Along the upper edge of a van's large side door, between an outer skin and an inner liner 24 mm apart, a stiffener must hold the door's hinge. The hinge is 2,700 long with a leaf 2.5 thick that lies on the stiffener's top; from the hinge's front end, the door leaves room for the stiffener from -28 to 2,728. Gas struts at 35 and 2,807 push the shut door up with about 1 kN each, for months on end, and when it is open they and the hinge carry it. It sees rain and -30 to 60 °C, and 600 are made a year.

Skin and liner are bonded to the sides, so the rail must be exactly as wide as the space between them. An extruded box section in 6063-T6, 24 wide, 20 high and 2 thick, does that and adds little weight to a door that has to be lifted.

The hinge is held by 4.8 mm blind rivets, which need access from one side only. Leaf and wall together are 4.5 mm, an ordinary grip for them. The 4.9 holes go through the top wall alone and leave the lower wall whole.

The struts load the hinge's ends, so the 23 holes are not evenly spread. They are 190 apart in the middle and 38 apart at both ends, where six rivets within 190 mm share each strut's push. The rail is sawn to 2,756 to use the whole room, drilled in a jig and painted.

The model, in FreeCAD:

```python
"""Door top rail. It runs rearward along z from its own front end, 28 ahead of the hinge's, and its top faces -y."""

import FreeCAD as App
import Part
from FreeCAD import Vector

RIVET_HOLE = 4.9
CORE_T = 24
DOOR_Y = (-31, 2875)
DOOR_RAIL, DOOR_EDGE = (CORE_T, 20, 2, 1), 3
POD_NOTCH_Y = 2728
HINGE_Y = (0, 2700)
HINGE_RIVETS = 15
HINGE_RIVET_MARGIN = 20
HINGE_END_RIVETS, HINGE_END_PITCH = 4, 38  # so many more at each end, where a strut pushes the door up
SIDES = (1, -1)  # rearward from the hinge's front end, forward from its rear end


def extent(span):
    return span[1] - span[0]


def rod(d, start, end):
    """A cylinder between two points."""
    way = Vector(*end) - Vector(*start)
    return Part.makeCylinder(d / 2, way.Length, Vector(*start), way)


def tube(section, length, holes=()):
    """A sawn length of box section (width, height, wall, corner) along z. A hole is its diameter, start and end."""
    w, h, wall, corner = section
    piece = Part.makeBox(w, h, length, Vector(-w / 2, -h / 2, 0))
    piece = piece.makeFillet(corner, [e for e in piece.Edges if e.BoundBox.ZLength > length / 2])
    bore = Part.makeBox(w - 2 * wall, h - 2 * wall, length, Vector(wall - w / 2, wall - h / 2, 0))
    piece = piece.cut(bore)
    for hole in holes:
        piece = piece.cut(rod(*hole))
    return piece


HINGE_RIVET_SPAN = (HINGE_Y[0] + HINGE_RIVET_MARGIN, HINGE_Y[1] - HINGE_RIVET_MARGIN)
HINGE_RIVET_YS = sorted([HINGE_RIVET_SPAN[0] + extent(HINGE_RIVET_SPAN) * k / (HINGE_RIVETS - 1) for k in range(HINGE_RIVETS)]
                        + [y + way * HINGE_END_PITCH * (k + 1) for y, way in zip(HINGE_RIVET_SPAN, SIDES) for k in range(HINGE_END_RIVETS)])

start, top = DOOR_Y[0] + DOOR_EDGE, -DOOR_RAIL[1] / 2

result = tube(DOOR_RAIL, POD_NOTCH_Y - start, [(RIVET_HOLE, (0, top + 5, y - start), (0, top - 1, y - start)) for y in HINGE_RIVET_YS])
Part.show(result)
```
